- Closes the rear of a chest of drawers and keeps the body square. Hidden against a wall.
- Datum: middle of the body, underside of the floor board. The body is 1,280 wide and 750 high.
- Boards behind which it lies, all 18 thick: uprights centred on x ±631 and 204; floor from z 0 to 18; rear rim from z 692 to 750.
- Screws 3.5 x 16 go into these boards: uprights at z 90, 270, 450 and 630; floor at z 9 and rim at z 705, both at x ±100, ±320 and ±540.
- Two wall brackets pass through at x ±400. Each has a flange 20 wide and 3 thick, upper face at z 692. Its wall screw, with a head of 10, is driven from inside at z 669 to 677.
- 1,500 a year; price matters.

A thin sheet is very stiff in its own plane, and that is all this job needs. So the back is 3 mm fibreboard, a plain rectangle of 1,278 x 717 mm. It ends 1 mm inside the body on both sides and below, so its edges stay out of sight. Above, it laps 26 mm onto the rim.

The 24 screws pass through 4 mm holes, along all four edges and down the divider. With them tight, the body cannot lean into a parallelogram.

Each bracket gets a round window of 35 mm, centred at z 679. At the flange's upper face the window is still 23 mm wide, so the 20 mm flange passes. The wall screw's head and the driver pass lower down, at any height in the range. One round hole is quicker to cut than separate openings for flange and driver.

CAD program (FreeCAD, mm):

```python
"""Back.

The origin is the middle of the panel, 359.5 above the underside of the floor board.
Heights in the constants count from the room's floor, 120 below that underside.
"""

import FreeCAD as App
import Part
from FreeCAD import Vector

WIDTH, HEIGHT = 1280, 870
BOARD = 18
PANEL = 3  # fibreboard of back and drawer bases
POST = 66
TRAY = 40  # depth of the sunken top
LEG_H = 120
FRONT_W = 765
SIDE_GAP = 3
SLIDE_INSET = 2  # keeps the slides clear of the post, and of the door however it is adjusted
BACK_IN, BACK_LAP = 1, 26
BACK_SCREW_X, BACK_SCREW_Z = (-540, -320, -100, 100, 320, 540), (210, 390, 570, 750)
BRACKET_X = 400
WINDOW_D = 35
WINDOW_DROP = 13
X_OUT = WIDTH / 2
X_POST = X_OUT - POST
X_DOOR = -X_POST + FRONT_W + 2 * SIDE_GAP  # the shut door's free edge
X_BAY = X_DOOR - SLIDE_INSET
X_DIV = X_BAY + BOARD / 2
X_SIDE = X_OUT - BOARD / 2
Z_UNDER = HEIGHT - TRAY - BOARD
BACK_SCREW_CLEAR = 4
HANDS = LEFT, RIGHT = -1, 1
Z_BOTTOM = LEG_H + BOARD / 2
BACK_Z = (LEG_H + BACK_IN, Z_UNDER + BACK_LAP)

BACK_SCREWS = ([(x, z) for x in (LEFT * X_SIDE, X_DIV, RIGHT * X_SIDE) for z in BACK_SCREW_Z]
               + [(x, z) for x in BACK_SCREW_X for z in (Z_BOTTOM, Z_UNDER + BACK_LAP / 2)])
WINDOWS = [(s * BRACKET_X, Z_UNDER - WINDOW_DROP) for s in HANDS]


def drill(x, z, diameter):
    """Cutter through the panel, with z measured from the room's floor."""
    start = Vector(x, -PANEL, z - sum(BACK_Z) / 2)
    return Part.makeCylinder(diameter / 2, 2 * PANEL, start, Vector(0, 1, 0))


width = WIDTH - 2 * BACK_IN
height = BACK_Z[1] - BACK_Z[0]
panel = Part.makeBox(width, PANEL, height, Vector(-width / 2, -PANEL / 2, -height / 2))

holes = [drill(x, z, BACK_SCREW_CLEAR) for x, z in BACK_SCREWS]
holes += [drill(x, z, WINDOW_D) for x, z in WINDOWS]

result = panel.cut(holes)
Part.show(result)
```
